One hundred of these wheels a year each pull a rubber track on an indoor robot, turned by a servo's round horn with up to 0.4 N m and knocked now and then with 50 N. From the wheel's inner face, which lies on the 23 mm horn, the horn offers a spigot 8.3 mm across and 1 mm high and four holes on a 14 mm circle for 2.2 mm tapping screws that reach 7.5 mm into the wheel; an M3 screw with a 5.6 mm head must then be driven into the servo from the outer side. The track is 21 mm wide, centred 11 mm out, with 8.51 mm between links at a pitch radius of 16.25 mm; its inner bars ride at a radius of 14.75 mm, and from each a lug 10.4 mm wide and 2.2 mm thick stands 3 mm further in, its ends sloping at 45 degrees to a tip 4.4 mm wide.

A pitch of 8.51 mm at a radius of 16.25 mm makes twelve teeth. The wheel is a spool of 29.5 mm: the bars ride on two 5.2 mm drums, and the teeth stand in the waist between them and push the lugs.

The gaps are round 6 mm seats, wide enough for a lug to swing in, with 0.5 mm left under its tip. The teeth are 1.4 mm thick at their narrowest. If one took the whole stall pull, 0.4 N m / 16.25 mm = 25 N, it would see about 1.5 MPa in shear.

It is printed in PLA on its inner face. The horn then seats on the flat that the bed leaves, the teeth are loaded along the layers, and the waist's 45 degree flanks need no support.

A drilled seat, 8.4 mm across and 1.4 mm deep, centres the wheel on the spigot. Four drilled pilots, 9 mm deep, take the screws. The 7 mm bore is open right through, so the servo's screw and the screwdriver pass.

CAD program (OpenSCAD, mm):

```openscad
// Drive wheel. Origin: in the middle of the flat inner face, which is screwed to the servo's horn.

$fn = 96;
eps = 0.01;

WHEEL_D = 29.5;
WHEEL_W = 22;
DRUM_W = 5.2;  // each of the two drums that the track's bars ride on
WAIST_DEPTH = 3.6;  // between the drums, with flanks at 45 degrees
DISH_D = 26;
DISH_DEPTH = 4.6;
RIM_BREAK = 0.3;  // on both edges of the outer rim
RECESS_D = 7;  // open bore, which the horn's own screw and the screwdriver pass
TEETH = 12;
TOOTH_TIP_D = 29;
TOOTH_TIP_R = 0.5;
TOOTH_GAP_D = 6;  // round seat, wide enough for a lug's swing to pass the teeth's tips
LUG_ROOM = 0.5;  // under a seated lug's tip
HORN_SEAT = [8.4, 1.4];  // across and deep, drilled to centre the sprocket on the horn's spigot
WHEEL_PILOT_DEPTH = 9;
EDGE = 0.4;  // chamfer on the outer edge that lies on the bed
PLAY = 0.3;  // chamfer at the mouths of the bore, the seat and the pilots
LUG_H = 3;
HORN_HOLES = 4;
HORN_HOLE_CIRCLE = 14;
SMALL_PILOT_D = 1.75;  // for the tapping screws that come through the horn
WHEEL_R = WHEEL_D / 2;
WAIST_R = WHEEL_R - WAIST_DEPTH;
GAP_CIRCLE_R = WHEEL_R - LUG_H - LUG_ROOM + TOOTH_GAP_D / 2;

// Half section of a spool with a dished outer face; the inner face lies at zero.
module wheel_section() {
    polygon([
        [0, 0], [WHEEL_R - EDGE, 0], [WHEEL_R, EDGE],
        [WHEEL_R, DRUM_W], [WAIST_R, DRUM_W + WAIST_DEPTH],
        [WAIST_R, WHEEL_W - DRUM_W - WAIST_DEPTH], [WHEEL_R, WHEEL_W - DRUM_W],
        [WHEEL_R, WHEEL_W - RIM_BREAK], [WHEEL_R - RIM_BREAK, WHEEL_W],
        [DISH_D / 2 + RIM_BREAK, WHEEL_W], [DISH_D / 2, WHEEL_W - RIM_BREAK],
        [DISH_D / 2, WHEEL_W - DISH_DEPTH], [0, WHEEL_W - DISH_DEPTH]
    ]);
}

// Teeth across the waist, with round seats for the track's lugs and rounded tips
module teeth() {
    translate([0, 0, DRUM_W])
        linear_extrude(WHEEL_W - 2 * DRUM_W)
            offset(r = TOOTH_TIP_R) offset(delta = -TOOTH_TIP_R)
                difference() {
                    circle(d = TOOTH_TIP_D);
                    for (i = [0 : TEETH - 1])
                        rotate((i + 0.5) * 360 / TEETH)
                            translate([GAP_CIRCLE_R, 0])
                                circle(d = TOOTH_GAP_D);
                }
}

// Open bore, through which the horn's own screw goes in, with a seat for the horn's spigot
module bore() {
    seat_r = HORN_SEAT[0] / 2;
    seat_depth = HORN_SEAT[1];
    bore_r = RECESS_D / 2;
    dish_z = WHEEL_W - DISH_DEPTH;
    rotate_extrude()
        polygon([
            [0, -eps], [seat_r + PLAY + eps, -eps], [seat_r, PLAY],
            [seat_r, seat_depth], [bore_r, seat_depth + seat_r - bore_r],
            [bore_r, dish_z - PLAY], [bore_r + PLAY + eps, dish_z + eps], [0, dish_z + eps]
        ]);
}

// Pilot for a screw that comes through the horn
module pilot() {
    r = SMALL_PILOT_D / 2;
    rotate_extrude()
        polygon([
            [0, -eps], [r + PLAY + eps, -eps], [r, PLAY],
            [r, WHEEL_PILOT_DEPTH], [0, WHEEL_PILOT_DEPTH]
        ]);
}

difference() {
    union() {
        rotate_extrude() wheel_section();
        teeth();
    }
    bore();
    for (i = [0 : HORN_HOLES - 1])
        rotate(i * 360 / HORN_HOLES)
            translate([HORN_HOLE_CIRCLE / 2, 0, 0])
                pilot();
}
```
